A robot's face is a thin translucent white shell, and its eyes are lit from behind. One piece should hold both lamp boards, guide their light, and fix the face to the head.

Datum: the middle of the face's rear edge; the face bulges forward. Its inside lies about 73 mm ahead at the eyes and curves back to about 37 mm ahead at 142 mm to each side.

The eyes are centred 76 mm to each side and 4 mm below the datum, in dishes 72 mm across. Each lamp board is 30 x 54 mm, with M3 holes 45 mm apart, one above the other; its front lies 5 mm ahead. M4 screws from the head arrive at the rear edge's plane, 128 mm to each side, 13 mm above and 21 mm below the datum.

Light from one eye must not spread over the face. The face comes off for service. 200 a year.

The thin face can't take screws itself, so one bonded piece does all three jobs. Sintered PA12 suits its tubes and curved ends; dyed black, it stops stray light.

A 3 mm plate, 340 mm wide before it is trimmed to the face, joins everything. Through it a tube of 35 mm outside and 28 mm bore runs from the front of each lamp board to each eye and ends 0.2 mm from the shell, so the light stays in a clear round spot. At each side a block follows the inside of the cheek and gives the glue a broad face.

Four 12 mm bosses reach back to the face's rear plane for the head's screws, with holes for M4 inserts. Four 8 mm posts hold the lamp boards at their 5 mm distance, with M3 inserts. Brass inserts let face and boards come off repeatedly.

The tubes stand 3 mm out behind the plate to meet the boards. If they started at the plate's back, 8 mm ahead, they would miss the boards by 3 mm, and light would escape through the gap, past the plate and over the face. Each board is 30 mm wide and covers the bore by 1 mm at each side; a 30 mm bore would show a slit as soon as the board sat a little to one side. The boards' designer is asked to keep their fronts bare under the tubes' rims, between 28 and 35 mm across.

The part in CadQuery (millimetres):

```python
"""Eye carrier."""

import math
import cadquery as cq

WALL = 3  # formed ABS
BOND = 0.2  # elastic glue line
FLARE = 0.15  # slope of a forming tool beyond the trim line
HEAD_OUTLINE = [(0, 124, 650), (152, 101, 68), (175, -28, 300), (170, -114, 50), (0, -118, 1500)]  # x, z, corner radius
HEAD_DRAFT = 3
FACE = (95, 224, 800, 26, -72)  # depth, radius across, radius upright, edge radius, height of the apex
EYE_X, EYE_Z, EYE_DEPTH = 76, -4, 2.5
EYE_BOARD_HOLES = 45
EYE_BOARD_Y = -5
FACE_SCREWS = (256, 34)
INSERT_L = {3: 5, 4: 8, 5: 8}


def spaced(a, b, count):
    return [a + (b - a) * k / (count - 1) for k in range(count)]


def sag(radius, reach):
    return radius - math.sqrt(radius**2 - reach**2)


def whole(half):
    """The corners of a symmetric outline, from those of its right half."""
    return [*half, *((-x, y, r) for x, y, r in half[::-1] if x)]


def outline(corners, y, inset=0.0):
    """A wire at y within convex corners (x, z, radius) that run anticlockwise, moved in by inset."""
    points, bends = [cq.Vector(*c[:2]) for c in corners], []
    for k, corner in enumerate(points):
        a = (corner - points[k - 1]).normalized()
        b = (points[(k + 1) % len(points)] - corner).normalized()
        turn = math.atan2(a.cross(b).z, a.dot(b))
        inward = (cq.Vector(-a.y, a.x) + cq.Vector(-b.y, b.x)).normalized()
        corner = corner + inward * (inset / math.cos(turn / 2))
        radius = corners[k][2] - inset
        reach = radius * math.tan(turn / 2)
        middle = corner + inward * (radius / math.cos(turn / 2) - radius)
        bends.append([(p.x, p.y) for p in (corner - a * reach, middle, corner + b * reach)])
    profile = cq.Workplane("XZ", origin=(0, y, 0)).moveTo(*bends[-1][2])
    for start, middle, end in bends:
        profile = profile.lineTo(*start).threePointArc(middle, end)
    return profile.close().val()


def head_crown(inset=0.0):
    """The doubly curved front of the face, bulging toward -y from its seam, moved in by inset square to its skin."""
    depth, across, upright, _, apex = FACE
    arcs = [
        [cq.Vector(x, sag(across, x) + sag(upright, z - apex) - depth, z) for x in (-195, 0, 195)]
        for z in spaced(-150, 150, 9)
    ]
    wires = []
    for k, row in enumerate(arcs):
        centre = row[1] + cq.Vector(0, across, 0)
        radial = [(p - centre).normalized() for p in row]
        rise = [b - a for a, b in zip(arcs[max(k - 1, 0)], arcs[min(k + 1, len(arcs) - 1)])]
        lean = [math.atan2(-d.dot(r), d.z) for d, r in zip(rise, radial)]
        drop = inset * math.sin(lean[1])
        a, m, b = (
            p - r * ((inset - drop * math.sin(t)) / math.cos(t)) - cq.Vector(0, 0, drop)
            for p, r, t in zip(row, radial, lean)
        )
        c, d = (
            p + (cq.Vector(0, 1, 0) + (p - q).normalized() * FLARE) * (80 - p.y)
            for p, q in ((b, a), (a, b))
        )
        wires.append(
            cq.Wire.assembleEdges(
                [
                    cq.Edge.makeThreePointArc(a, m, b),
                    cq.Edge.makeLine(b, c),
                    cq.Edge.makeLine(c, d),
                    cq.Edge.makeLine(d, a),
                ]
            )
        )
    return cq.Workplane(obj=cq.Solid.makeLoft(wires))


def head_body(inset=0.0):
    """Drafted walls under a crown, with the edge between them rounded."""
    slope = math.tan(math.radians(HEAD_DRAFT))
    corners = whole(HEAD_OUTLINE[::-1])
    walls = cq.Solid.makeLoft([outline(corners, -h, inset + h * slope) for h in (-20, 100)], True)
    return (
        cq.Workplane(obj=walls)
        .intersect(head_crown(inset))
        .faces("<Y")
        .edges()
        .fillet(FACE[3] - inset)
    )


def eye_plane(y):
    """A workplane at y, centred between the eyes and facing the front."""
    return cq.Workplane("XZ", origin=(0, y, EYE_Z))


def face_bosses():
    return eye_plane(0).rarray(*FACE_SCREWS, 2, 2)


def eye_pads():
    return eye_plane(EYE_BOARD_Y).rarray(2 * EYE_X, EYE_BOARD_HOLES, 2, 2)


# plate and side arms, trimmed to the inside of the face
part = cq.Workplane("XY").box(340, 3, 56).translate((0, -9.5, EYE_Z))
for side in (1, -1):
    part = part.union(cq.Workplane("XY").box(28, 42, 56).translate((side * 156, -29, EYE_Z)))
part = part.intersect(head_body(WALL + BOND))

# light tubes, from the fronts of the lamp boards to the floors of the eye dishes
tubes = eye_plane(EYE_BOARD_Y).rarray(2 * EYE_X, 1, 2, 1).circle(17.5).extrude(90)
part = part.union(tubes.intersect(head_crown(EYE_DEPTH + WALL + BOND)))

part = part.union(face_bosses().circle(6).extrude(12))
part = part.union(eye_pads().circle(4).extrude(9))

# narrower than a lamp board, which closes it
part = part.cut(eye_plane(EYE_BOARD_Y + 1).rarray(2 * EYE_X, 1, 2, 1).circle(14).extrude(95))

# insert holes
part = part.cut(face_bosses().circle((4 + 1) / 2).extrude(INSERT_L[4] + 2))
part = part.cut(eye_pads().circle((3 + 1) / 2).extrude(INSERT_L[3] + 2))

result = part
```
